- Closes the rear of a servo motor; carries the rotor's rear bearing, the encoder and the blower hood.
- Datum: rear face of the motor body, z rearward.
- Body: 135 mm bore, four M6 on a 148 mm circle at 45°.
- Bearing 62 × 16 mm, z −16 to 0. Behind it a wave washer needs 2.8 mm and pushes with 120 N. Shaft tail 25 mm, to z 10.
- Encoder bracket: two M3, 34 mm left and right of the axis, at z 10.
- Encoder cover: 108.5 mm spigot, 5.5 mm long; flange at z 16; four M4 on 123 mm at 45°.
- Encoder lead 5 mm, its plug 10 × 7 mm, 47 mm above the axis.
- Hood: 158 mm bore; four radial M5 at z 9, 8 mm above and below the axis.
- Air must reach body grooves that begin 75 mm from the axis and 24 mm from each side's centre line.
- 1,500 a year.

Air decides the outline. A 146 mm disc ends inside the grooves and covers none of them. Only four ears for the M6 screws and four pads for the hood reach further. The pads are 30 mm wide, stand between the grooves and are milled to 157.9 mm to centre the hood.

A356 in a gravity die gives this shape with little to machine. The bearing bore and the register that fits the motor body are turned true to each other.

The bearing sits in a boss that reaches 17 mm forward into the motor, so it adds no length. Its bore runs on to z 2.8 for the wave washer, and a floor with a 27 mm hole passes the shaft. The plate is 10 mm thick. A 6 mm rim behind it takes the encoder cover's spigot and threads. The lead's hole is 13 mm, since the plug measures 12.2 mm across its corners.

The model, in build123d:

```python
"""Rear shield."""

import functools
import math
from build123d import *

BASE = (Align.CENTER, Align.CENTER, Align.MIN)
CORNERS = [(1, 1), (-1, 1), (-1, -1), (1, -1)]
PLAY = 0.05  # a spigot under its bore
LEAD_IN = 1
PITCH = {3: 0.5, 4: 0.7, 5: 0.8, 6: 1, 8: 1.25, 10: 1.5, 16: 1.5}
CLEARANCE = {3: 3.4, 4: 4.5, 5: 5.5, 6: 6.6, 8: 9, 10: 11}
DRILL_PAST = 3  # pitches of drilled hole under a blind thread
ALLOY_STOCK = 1.5
DIE_DRAFT = 2


def polar(radius, angle):
    return radius * math.cos(math.radians(angle)), radius * math.sin(math.radians(angle))


def bolt_circle(d, count=4, start=45):
    return [polar(d / 2, start + 360 * k / count) for k in range(count)]


REAR_BEARING = (30, 62, 16)  # 6206
BODY_SPIGOT_L = 5
TIE_R = 74
TIE_SCREW = 6
TIE_CBORE_D = 11
TIES = bolt_circle(2 * TIE_R)
STATOR_D = 135
REAR_T, REAR_D, REAR_EAR_R, REAR_RIM_D, REAR_RIM_H, REAR_BOSS_D, REAR_BOSS_Z = 10, 146, 7, 136, 6, 76, -17
REAR_PAD_W, REAR_PAD_L, REAR_RING_BORE, REAR_BORE, REAR_WAY_R, REAR_WAY_D = 30, 16, 122, 27, 47, 13  # the cable's way lets the encoder plug through
WAVE_H = 2.8
TORQUE_SCREW_R = 34
TORQUE_SCREW = 3
TORQUE_THREAD_DEPTH = 6.5
CAP_SPIGOT_D = 108.5
CAP_PCD = 123
CAP_SCREW = 4
CAP_THREAD_DEPTH = 9
CAP_SCREWS, TORQUE_SCREWS = bolt_circle(CAP_PCD), bolt_circle(2 * TORQUE_SCREW_R, 2, 0)
HOOD_PILOT_D = 158
HOOD_SCREW = 5
HOOD_SCREW_Z = 9
HOOD_SCREW_Y = 8
HOOD_THREAD_DEPTH = 10


def shaft_line(*steps):
    """Points (diameter, z) through steps (diameter, from, to, chamfer at from, chamfer at to); a bore's chamfers are negative."""
    points = []
    for d, z0, z1, c0, c1 in steps:
        points += [(d - 2 * c0, z0), (d, z0 + abs(c0))] if c0 else [(d, z0)]
        points += [(d, z1 - abs(c1)), (d - 2 * c1, z1)] if c1 else [(d, z1)]
    return points


def half_section(outside, inside=None, grooves=()):
    """What a round piece is revolved from: its outside and inside as (diameter, z), less outside grooves (diameter, from, to)."""
    inside = inside or [(0, outside[0][1]), (0, outside[-1][1])]
    with BuildSketch(Plane.XZ, mode=Mode.PRIVATE) as section:
        with BuildLine():
            Polyline(*[(d / 2, z) for d, z in outside + inside[::-1]], close=True)
        make_face()
        for d, z0, z1 in grooves:
            with Locations((d / 2, z0)):
                Rectangle(d, z1 - z0, align=(Align.MIN, Align.MIN), mode=Mode.SUBTRACT)
    return section.sketch


def lean(height, angle):
    return height * math.tan(math.radians(angle))


def tap_drill(size, pitch=None):
    return round(size - (pitch or PITCH[size]) + 0.01, 1)


def drilled_depth(size, depth):
    return depth + DRILL_PAST * PITCH[size]


@functools.cache
def tapped_hole(size, depth):
    """A blind thread from z = 0 down, with its drilled run-out."""
    core, bottom = tap_drill(size), -drilled_depth(size, depth)
    with BuildPart(mode=Mode.PRIVATE) as hole:
        revolve(half_section([(0.01, bottom - lean(core / 2, 20)), (core, bottom), (core, -depth), (size, -depth), (size, 0)]), Axis.Z)
    return hole.part


def rear_shield_plate(stock):
    """Disc with four ears for the screws and four pads that centre the hood."""
    grow = lean(stock, DIE_DRAFT)
    with BuildPart(mode=Mode.PRIVATE) as plate:
        with BuildSketch(Plane.XY.offset(-stock)) as outline:
            Circle(REAR_D / 2 + grow)
            with PolarLocations(TIE_R - REAR_EAR_R, 4, 45):
                SlotOverall(4 * REAR_EAR_R + 2 * grow, 2 * (REAR_EAR_R + grow))
        extrude(amount=REAR_T + 1 + stock, taper=DIE_DRAFT)
        with BuildSketch(Plane.XY.offset(-stock)):
            with PolarLocations(HOOD_PILOT_D / 2 + ALLOY_STOCK + grow, 4):
                Rectangle(REAR_PAD_L + 2 * grow, REAR_PAD_W + 2 * grow, align=(Align.MAX, Align.CENTER))
        extrude(amount=REAR_T + REAR_RIM_H + 2 * stock, taper=DIE_DRAFT)
        with Locations((0, 0, REAR_T)):
            Cone(REAR_RIM_D / 2, REAR_RIM_D / 2 - lean(REAR_RIM_H + stock, 2 * DIE_DRAFT), REAR_RIM_H + stock, align=BASE)
    return plate.part


REAR_BOSS = [(REAR_BOSS_D - 2, REAR_BOSS_Z), (REAR_BOSS_D, -2), (REAR_BOSS_D + 4, 0)]
REAR_REGISTER = shaft_line((STATOR_D - PLAY, -BODY_SPIGOT_L, 0, 0.5, 0))
REAR_REGISTER_INSIDE = [(REAR_RING_BORE, -BODY_SPIGOT_L), (REAR_RING_BORE - 3, 0)]
REAR_BEARING_BORE = shaft_line((REAR_BEARING[1], REAR_BOSS_Z, WAVE_H, -LEAD_IN, 0))
REAR_RECESS = shaft_line((REAR_BORE, WAVE_H, REAR_T, 0, 0), (CAP_SPIGOT_D, REAR_T, REAR_T + REAR_RIM_H, 0, -LEAD_IN))
HOOD_SCREW_PLACES = [Plane((x * HOOD_PILOT_D / 2, y * HOOD_SCREW_Y, HOOD_SCREW_Z), z_dir=(x, 0, 0)).location for x, y in CORNERS]


@functools.cache
def make_rear_shield():
    with BuildPart() as shield:
        add(rear_shield_plate(0))
        with BuildSketch():  # the pads are milled to the hood's pilot
            with PolarLocations(HOOD_PILOT_D / 2, 4):
                Rectangle(REAR_PAD_L / 2, REAR_PAD_W + 2)
            Circle((HOOD_PILOT_D - 2 * PLAY) / 2, mode=Mode.SUBTRACT)
        extrude(amount=REAR_T + REAR_RIM_H, mode=Mode.SUBTRACT)
        revolve(half_section(REAR_BOSS), Axis.Z)
        revolve(half_section(REAR_REGISTER, REAR_REGISTER_INSIDE), Axis.Z)
        revolve(half_section(REAR_BEARING_BORE + REAR_RECESS), Axis.Z, mode=Mode.SUBTRACT)
        with Locations(*[(x, y, REAR_T) for x, y in TIES]):
            Cylinder(TIE_CBORE_D / 2, REAR_RIM_H, align=BASE, mode=Mode.SUBTRACT)
            Hole(CLEARANCE[TIE_SCREW] / 2)
        with Locations((0, REAR_WAY_R)):
            Hole(REAR_WAY_D / 2)
        with Locations((0, 0, REAR_T)), Locations(*TORQUE_SCREWS):
            add(tapped_hole(TORQUE_SCREW, TORQUE_THREAD_DEPTH), mode=Mode.SUBTRACT)
        with Locations((0, 0, REAR_T + REAR_RIM_H)), Locations(*CAP_SCREWS):
            add(tapped_hole(CAP_SCREW, CAP_THREAD_DEPTH), mode=Mode.SUBTRACT)
        with Locations(*HOOD_SCREW_PLACES):
            add(tapped_hole(HOOD_SCREW, HOOD_THREAD_DEPTH), mode=Mode.SUBTRACT)
    return shield.part


result = make_rear_shield()
```
